Two cams on a swinging fuse holder bring 200 A to this sliding contact. The datum is the holder's pivot axis, "up" along the insulator and "in" toward it.

- Cams: 17.5 radius about the pivot, silvered and greased, each from 12 to 28 mm off the centre plane. They press inward onto the contact.
- Support: a cast web, lower face 36 up, from 28 to 85 in. It has four 4 mm rivets, at 35 and 45 in, 21 either side of centre. It must carry no current. The casting's side walls stand 58 apart, and 41 apart beyond 57 in.
- A terminal bar 36 wide is clamped below by an M10 bolt, 74 in.
- A stainless spring 0.91 thick, bent to a 3.7 inside radius, lies along the contact's other side and pushes it onto each cam with about 35 N.
- The holder's ferrule, 38 across, is lifted out through the middle, past the contact's free end. A 27 mm passage is needed further in.

Current should go from cam to terminal without touching the casting's joints, so the contact is one strip that reaches all the way in between the web and the terminal bar. There it narrows to a 36 mm stem with the bolt through it.

The strip is 57 wide and 1.9 thick. A 27 mm slot splits it into two fingers of 15, which settle on their cams separately. Together they have 57 mm², or 3.5 A/mm². Near the tips the gap widens to 40, so that the ferrule passes; each tip is then 8.5 wide, and the density rises to about 6 A/mm² over a short length.

The fingers slope 8° and lie tangent to the cams. The inside bend is 4.6 mm, the spring's 3.7 plus its thickness, so the two nest. CuCr1Zr keeps its temper when warm and conducts well. The part is pierced and bent on a press, then silvered for the wiping faces.

The part in CadQuery (millimetres):

```python
"""Lower contact, about the holder's pivot axis: X is up and Z is out, so that "in" is minus Z.

PIVOT, INSERT_X and BOLT_Z are measured from the insulator's middle.
"""

from math import cos, radians, sin, tan
import cadquery as cq

STRIP_CORNER = 3
BOLT_HOLE, BOLT_Z = 11, 74  # ISO 273 clearance for M10
INSERT_X = 135
TONGUE_T = 8
PIVOT = (-185, 148)
HINGE_BACK = -INSERT_X - TONGUE_T - PIVOT[0]
WEB_T = 6
FOOT_END = -85
NOTCH_W, NOTCH_Z = 27, -39  # passage for the middle of the holder
CAM_R = 17.5

BRACKET_W = 36
CONTACT_T, CONTACT_W, CONTACT_RISE, CONTACT_L = 1.9, 57, 8, 41
BACKUP_T = 0.91
BACKUP_BEND = 3.7
CONTACT_STEM = [(38, CONTACT_W / 2, 0), (34, CONTACT_W / 2, 3), (29, BRACKET_W / 2, 2), (0, BRACKET_W / 2, STRIP_CORNER)]
FINGER_TIPS = [(0, 23, 0), (0, 20, 2), (10, 20, 5), (22, NOTCH_W / 2, 5), (25, NOTCH_W / 2, 0)]  # tube and ferrule pass between them as the holder lifts out
RIVET_HOLE = 4.1
RIVETS = [(y, z) for y in (-21, 21) for z in (-45, -35)]
WEB_X = HINGE_BACK - WEB_T


def rounded(corners):
    """A face through corners (x, y, radius)."""
    points = [c[:2] for c in corners]
    face = cq.Sketch().polygon([*points, points[0]])
    for x, y, radius in corners:
        if radius:
            face = face.vertices(cq.selectors.NearestToPointSelector((x, y, 0))).fillet(radius).reset()
    return face


def mirrored(side):
    """A face through corners (x, y, radius) and their images across X."""
    return rounded([*side, *[(x, -y, r) for x, y, r in reversed(side)]])


def end_cut(plane, side):
    """Cutter that shapes a strip's end: corners (back from the end, y, radius), from the edge inward."""
    outer = side[0][1] + 1
    face = mirrored([(-1, outer, 0), (side[0][0], outer, 0), *side])
    return cq.Workplane(plane).placeSketch(face).extrude(CONTACT_T, both=True)


# The strip's middle line lies half its thickness under the web's face and under the cam.
rise = radians(CONTACT_RISE)
x = WEB_X - CONTACT_T / 2
corner_z = -(CAM_R + CONTACT_T / 2 + x * sin(rise)) / cos(rise)
tip_x, tip_z = x - CONTACT_L * cos(rise), corner_z + CONTACT_L * sin(rise)
bend_r = BACKUP_BEND + BACKUP_T + CONTACT_T / 2
setback = bend_r * tan(radians(90 - CONTACT_RISE) / 2)

middle = (
    cq.Workplane("XZ")
    .moveTo(x, FOOT_END)
    .lineTo(x, corner_z - setback)
    .tangentArcPoint((x - setback * cos(rise), corner_z + setback * sin(rise)), relative=False)
    .lineTo(tip_x, tip_z)
    .wire()
)
contact = (
    cq.Workplane("XY", origin=(x, 0, FOOT_END))
    .rect(CONTACT_T, CONTACT_W)
    .sweep(middle)
    .faces("<X")
    .edges("not |Y")
    .fillet(STRIP_CORNER)
)

# Stem and finger tips
foot = cq.Plane(origin=(x, 0, FOOT_END), xDir=(0, 0, 1), normal=(-1, 0, 0))
tip = cq.Plane(origin=(tip_x, 0, tip_z), xDir=(cos(rise), 0, -sin(rise)), normal=(sin(rise), 0, cos(rise)))
contact = contact.cut(end_cut(foot, CONTACT_STEM)).cut(end_cut(tip, FINGER_TIPS))

# Notch, rivet holes and bolt hole
notch = cq.Workplane("YZ").rect(NOTCH_W, -2 * NOTCH_Z).extrude(WEB_X).edges("|X").fillet(STRIP_CORNER)
rivets = cq.Workplane("YZ").pushPoints(RIVETS).circle(RIVET_HOLE / 2).extrude(WEB_X)
bolt = cq.Workplane("YZ").center(0, BOLT_Z - PIVOT[1]).circle(BOLT_HOLE / 2).extrude(WEB_X)

result = contact.cut(notch).cut(rivets).cut(bolt)
```
